A patrol robot's battery slides into its base from behind, and this part guides it. Heights are from the top of the steel floor plate, y is ahead of the wheel axle.

- Battery: 180 wide, 280 long, 220 mm tall, 18 kg, lower edges chamfered 2 mm, upright corners rounded 6 mm.
- It enters from astern and stops against a bulkhead whose rear face is at y = 147.
- On the way it passes a second bulkhead, between y = -146 and -143. The opening there is 184 wide and 223 mm high, widened to 192 mm below a height of 24.
- The floor plate ends at y = -312, and the part must stay on it. Between y = -18 and 18 a notch on each side narrows the plate to 184 mm.
- Load: 177 N down, and 9 N sideways on a 1:20 crossfall.
- One person slides the battery in and out without seeing its far end.
- Wheel spray reaches the base from below.
- 24 a year.

Height is the tight dimension. The opening leaves 3 mm above a 220 mm battery, so whatever lies under it must be thin. Sheet steel of 1.9 mm leaves 1.2 mm free. It also welds straight to the floor, through four 16 mm holes for plug welds. The battery slides over these welds, and a crown of 1.2 mm would jam it under the top of the opening. So I have them ground flush, before the bulkheads are welded on and stand in the grinder's way.

I bend one laser-cut blank into a channel. Inside it is 184 mm wide, 2 mm more than the battery on each side. The opening is just as wide, so a pack that leans on a rim runs right along the bulkhead's edge. Its rounded corners lead it past if that edge stands up to 1 mm proud. Outside it is 187.8 mm, which passes the 192 mm opening. At the floor's notches it overhangs by 1.9 mm on each side, but only with its bends; the flat underside is 180.2 mm wide and stays on the plate. The rims are 22 mm high, just under the step at 24. The inside bends have a radius of one thickness, and the battery's chamfers clear them.

The channel runs from y = -290 to 145, 435 mm in all. It stops 2 mm short of the bulkhead, so that a channel cut or set a little long still clears it. Its end is open, and the battery slides on past it to the bulkhead. Over the last 50 mm at the mouth the rims slope down to 12 mm.

Spray can creep between channel and floor, where no paint reaches once they are welded. So I close that seam all round with a bead of MS polymer sealant after painting. At the channel's two ends the battery passes over the bead, so there it is wiped off below the top of the 1.9 mm sheet.

CAD program (CadQuery, mm):

```python
"""Battery pan. A channel that guides the battery from the door to its stop."""

import cadquery as cq

THIN = 1.9
BULKHEAD_Y = (-146, 147)
BATTERY, PAN_Y, PAN_RIM = (180, 280, 220), -290, 22  # it slides out astern

half, front = BATTERY[0] / 2 + 2 + THIN, BULKHEAD_Y[1] - 2

# The section of a bent sheet, with an inside radius of one thickness.
inside = (
    cq.Workplane("XY", origin=(0, PAN_Y, THIN))
    .box(2 * (half - THIN), front - PAN_Y, PAN_RIM - THIN, centered=(True, False, False))
    .edges("|Y and <Z")
    .fillet(THIN)
)
pan = (
    cq.Workplane("XY", origin=(0, PAN_Y, 0))
    .box(2 * half, front - PAN_Y, PAN_RIM, centered=(True, False, False))
    .edges("|Y and <Z")
    .fillet(2 * THIN)
    .cut(inside)
)

slope = (
    cq.Workplane("YZ")
    .polyline([(PAN_Y, PAN_RIM - 10), (PAN_Y + 50, PAN_RIM), (PAN_Y, PAN_RIM)])
    .close()
    .extrude(half, both=True)
)
pan = pan.cut(slope)

# for plug welds, ground flush
welds = (
    cq.Workplane("XY", origin=(0, (PAN_Y + front) / 2, 0))
    .rarray(120, 340, 2, 2)
    .circle(16 / 2)
    .extrude(50, both=True)
)
pan = pan.cut(welds)

result = pan
```
